Beside each greenhouse door stands a 38 mm square steel upright, and this part holds its foot to the concrete. Measured from the upright's centre:

- The door's threshold, 12 mm high, begins 32 mm away on the doorway side. Nothing there may stand higher.
- On the other side a board runs along the wall. Its inner face is 19 mm into the house and its underside 16 mm above the floor.
- The part may reach 35 mm outward and 220 mm into the house.
- Wind on the end wall bends the foot with 620 N·m, inward or outward. Keep 1.5 against yield.
- The buyer's M12 anchors take 6 kN of pull each and are tightened from inside.
- The upright is permanently joined on, and must drain.

Each house has two left-hand and two right-hand places, which makes 1,200 parts a year in damp air.

The moment acts in and out of the house, so the plate is longest that way: 190 mm inward and 30 mm outward. It reaches 120 mm along the wall but only 30 mm toward the doorway, which leaves the threshold 2 mm.

Four 14 mm holes lie 65 and 165 mm inside, clear of the board. When the upright tips inward, the nearer pair pulls at 125 mm from the inner edge: 620/0.125 = 5 kN for the two. The one behind the upright takes the larger share, but even the whole is within one anchor's 6 kN. The plate is weakest across that pair, where 122 mm of width is left. At 12 mm thick it sees 620 N·m over 2,928 mm³, or 212 MPa, against 237 allowed for S355. At 10 mm it would see 305.

The plate is flat with plain holes, so turning it over makes the other hand. It is laser-cut, welded on and galvanised with the upright, and a 12 mm hole drains the tube.

The part in CadQuery (millimetres):

```python
"""Upright plate."""

import cadquery as cq

BASE_W, BASE_T, BASE_LAND, ANCHOR_HOLE, DRAIN_HOLE = 150, 12, 30, 14, 12
UPRIGHT_BASE_L, UPRIGHT_ANCHORS = 220, [(-x, -y) for x in (65, 165) for y in (0, 95)]
y = BASE_LAND - BASE_W / 2
anchors = UPRIGHT_ANCHORS
length = UPRIGHT_BASE_L

plate = (
    cq.Workplane("XY")
    .center(BASE_LAND - length / 2, y)
    .rect(length, BASE_W)
    .extrude(BASE_T)
    .edges("|Z")
    .fillet(BASE_T)
)
holes = (
    cq.Workplane("XY")
    .pushPoints(anchors)
    .circle(ANCHOR_HOLE / 2)
    .extrude(BASE_T)
)
drain = cq.Workplane("XY").circle(DRAIN_HOLE / 2).extrude(BASE_T)

result = plate.cut(holes).cut(drain)
```
